Design the seat on top of a gantry upright, on which the end of the cross beam is bolted and can be put back in the same place. The upright ends in a welded box of plate. From the outer face of its main plate, the box reaches 16 mm inboard and 132 mm outboard; along the bed it is 177 mm long, 99 mm of it on one side of the beam's middle. The beam is 200 mm deep, and its foot has four M12 threads, 42 mm inboard and 95 mm outboard, 55 mm either side of the beam's middle. Two 8 mm dowels stand on that middle line, 42 mm inboard and 112 mm outboard. A cable bundle passes through a 48 mm grommeted hole in the beam, 50 mm outboard. Each seat carries about 2 kN of weight and up to 2400 N along the bed. Both ends must sit at the same height above the guide blocks. Yearly need: 240.

Equal height decides how this is made. The pad is cut from 15.88 mm S235 plate and welded on; once the upright is stress-relieved, its top is milled to 12.5 mm. The 3.4 mm that comes off is more than the welds pull the pad out of flat; 12.7 mm plate would leave only 0.2 mm. That face is then the datum for milling the upright's lower seat, so weld distortion drops out of the height.

It measures 200 x 200 mm, as long as the beam is deep, and runs from 65 mm inboard to 135 mm outboard. This closes the box and leaves a ledge inboard of the plate, where two of the screws go in from below.

The four 13.5 mm holes give the M12 screws play, because the dowels do the locating. The dowel holes are reamed to 7.98 mm and grip the pins, which stay in the pad when the beam is lifted off. The 64 mm cable hole leaves room round the grommet.

The part in OpenSCAD (millimetres):

```openscad
// Upright pad.

$fn = 96;

CLEAR_12 = 13.5;
DOWEL = 8;  // ISO 2338: across
DOWEL_TIGHT = DOWEL - 0.02;  // the reamed hole that grips it
PAD_X = [-65, 135];
PAD_T = 12.5;
PAD_BOLTS = [for (x = [-42, 95], y = [-55, 55]) [x, y]];
PAD_DOWELS = [[-42, 0], [112, 0]];
PAD_HOLE = [50, 64];  // x, across
BEAM_TUBE = [200, 250, 8, 12];
eps = 0.01;

width = BEAM_TUBE[0];
bolt = CLEAR_12;
dowel = DOWEL_TIGHT;

module holes(points, d, depth) {
    for (p = points)
        translate([p[0], p[1], -eps])
            cylinder(d = d, h = depth + 2 * eps);
}

// A rectangle between limits, its corners rounded.
module rounded(x, y, radius) {
    offset(r = radius)
        offset(delta = -radius)
            translate([x[0], y[0]])
                square([x[1] - x[0], y[1] - y[0]]);
}

module plate() {
    difference() {
        linear_extrude(height = PAD_T)
            rounded(PAD_X, [-width / 2, width / 2], 5);
        holes(PAD_BOLTS, bolt, PAD_T);
        holes(PAD_DOWELS, dowel, PAD_T);
        holes([[PAD_HOLE[0], 0]], PAD_HOLE[1], PAD_T);
    }
}

plate();
```
